Two earthing points are needed in each steel meter box, 8,000 a year, and each takes one bare copper wire end, up to 5 mm across, that comes from below and is clamped by a screw driven from the front. The part sits on a bare patch of steel sheet and is held by an M5 screw from the front, the datum, with a washer 11 mm across under its head. Two round steel pegs, 4 mm across and 0.8 mm high, are centred 14 mm below that screw and 9.25 mm to either side; they may take the turning load when the wire is tightened to about 4 N·m, and the box stands outdoors in damp air.

Both screws are driven from the front, so they have to stand one above the other with room for a driver at each. The lug is an L: a flat tang for the fixing screw and a taller body for the wire. That outline is extruded in aluminium, and each lug is a 14 mm slice, drilled, tapped and tinned; the tin separates copper wire from aluminium in damp air.

The tang is 14 mm long and 5 mm thick, with a 5.5 mm hole in its middle, so the 11 mm washer clears the body by 1.5 mm.

The body has a 5.5 mm wire hole and an M8 thread, with 6.75 mm of metal above the hole. The thread's drill ends in a flat under the wire, which gives the screw a level face to press against.

Between the pegs there are 14.5 mm, so the lug turns only slightly before one of them stops it. At 4 N·m that peg takes at most 4,000/14 = 286 N.

The part in CadQuery (millimetres):

```python
"""Ground lug. The steel sheet is at z = 0, +Z points to the front and +X down, to where the wire enters.

The origin lies behind the wire's screw; the M5 screw, the brief's datum, is at x = -13.
"""

import cadquery as cq

CLEAR_M5 = 5.5
TAP_DRILL_M8 = 6.8
length, width, height = 12, 14, 18
wire, at = 5.5, 8.5
screw, tang = 8, 14
TANG_T = 5
WIRE_SEAT, RUN_OUT = 0.25, 2  # the tap drill ends flat above the wire hole's floor; the screw's dog point reaches down to it

half = length / 2
fixing_x = -(length + tang) / 2

# Height of the flat floor under the set screw.
anvil = at - wire / 2 + WIRE_SEAT

# The extrusion's outline in x and z.
lug_section = [
    (half, 0),
    (half, height),
    (-half, height),
    (-half, TANG_T),
    (-half - tang, TANG_T),
    (-half - tang, 0),
]

result = (
    cq.Workplane("XZ")
    .polyline(lug_section)
    .close()
    .extrude(width / 2, both=True)
    .faces(">X")
    .workplane(origin=(0, 0, at))
    .hole(wire, length)
    .faces(">Z")
    .workplane(origin=(0, 0, 0))
    .cboreHole(TAP_DRILL_M8, screw, height - anvil - RUN_OUT, height - anvil)
    .faces("<Z")
    .workplane(origin=(fixing_x, 0, 0))
    .hole(CLEAR_M5, TANG_T)
)
```
